We want the frame of a carrying handle for a 2.45 kg record player. It hangs from two forked lugs on the front of the case, 106 mm apart. Each fork has a 2 mm wide slot and a 2 mm pin, and the pins lie on one line along the case. The lug's face is 5 mm behind the pin, and the frame swings from hanging straight down to almost straight up.

A soft grip is moulded round the frame afterwards. It is 112 mm long and 18 mm thick, and takes up the space from 27 to 51 mm below the pin line. A hand about 85 mm wide pulls on it with up to 100 N, about four times the player's weight. What shows between grip and lugs should be bright and smooth. Please plan for 50,000 a year.

Bending in the long bar decides the size. With the ends taken as free, 100 N over an 85 mm hand gives 100 x (106/4 - 85/8) = 1,590 Nmm. Wire of 3.5 mm has a section modulus of 4.2 mm³, so the stress is 377 MPa. S355 steel yields at 355 MPa, so a frame in it would be 6% too weak. The frame is therefore made of cold-drawn low-carbon wire with a yield of at least 450 MPa, 19% above the stress. Nails are made of such wire, and it still bends and flattens cold. By the same sum, wire of 3 mm would see 599 MPa, well past yield.

A wire bender forms the U, with 10 mm radii at the corners. The bar runs 38.5 mm below the pins, close to the middle of the grip's height.

Round wire does not fit a 2 mm slot, so the ends are hammered flat to 1.4 mm, which spreads them to 6.9 mm. That leaves enough metal, 2.4 mm, on both sides of the 2.1 mm pin hole. The eyes end 3 mm beyond the pin, and their corners swing at 4.6 mm radius, clear of the lug's face at 5 mm. Nickel plating finishes it.

The model, in FreeCAD:

```python
"""Bail. The pivots lie on x; it hangs toward -y."""

import FreeCAD as App
import Part
from FreeCAD import Vector
import math

HANDLE_X = 53
EYE_HOLE = 2.1
BAIL_D, BAIL_DROP, BAIL_R, EYE_END, EYE_L = 3.5, 38.5, 10, 3, 8  # cold-drawn low-carbon steel wire, yield at least 450 MPa

neck = EYE_END - EYE_L - 1.2 * BAIL_D
bend_x = HANDLE_X - BAIL_R
bend_y = -BAIL_DROP + BAIL_R
mid = BAIL_R * math.sqrt(0.5)

p1 = Vector(-HANDLE_X, neck, 0)
p2 = Vector(-HANDLE_X, bend_y, 0)
p3 = Vector(-bend_x, -BAIL_DROP, 0)
p4 = Vector(bend_x, -BAIL_DROP, 0)
p5 = Vector(HANDLE_X, bend_y, 0)
p6 = Vector(HANDLE_X, neck, 0)
path = Part.Wire([
    Part.LineSegment(p1, p2).toShape(),
    Part.Arc(p2, Vector(-bend_x - mid, bend_y - mid, 0), p3).toShape(),
    Part.LineSegment(p3, p4).toShape(),
    Part.Arc(p4, Vector(bend_x + mid, bend_y - mid, 0), p5).toShape(),
    Part.LineSegment(p5, p6).toShape(),
])
profile = Part.Wire([Part.makeCircle(BAIL_D / 2)])
profile.Placement = App.Placement(p1, App.Rotation(Vector(1, 0, 0), 90))
part = path.makePipeShell([profile], True, False)

thickness, width = 0.4 * BAIL_D, 1.96 * BAIL_D
corners = [
    Vector(-thickness / 2, -width / 2, 0),
    Vector(thickness / 2, -width / 2, 0),
    Vector(thickness / 2, width / 2, 0),
    Vector(-thickness / 2, width / 2, 0),
]

for x in (-HANDLE_X, HANDLE_X):  # the ends are hammered flat
    along_y = App.Rotation(Vector(1, 0, 0), -90)
    wire_end = Part.Wire([Part.makeCircle(BAIL_D / 2)])
    wire_end.Placement = App.Placement(Vector(x, neck, 0), along_y)
    flat_end = Part.Wire([
        Part.LineSegment(corners[i], corners[(i + 1) % 4]).toShape() for i in range(4)
    ])
    flat_end.Placement = App.Placement(Vector(x, neck + 1.2 * BAIL_D, 0), along_y)
    taper = Part.makeLoft([wire_end, flat_end], True)
    flat = Part.makeBox(
        thickness, EYE_L, width, Vector(x - thickness / 2, EYE_END - EYE_L, -width / 2)
    )
    part = part.fuse(taper).fuse(flat)

part = part.cut(
    Part.makeCylinder(EYE_HOLE / 2, 4 * HANDLE_X, Vector(-2 * HANDLE_X, 0, 0), Vector(1, 0, 0))
)

result = part
Part.show(result)
```
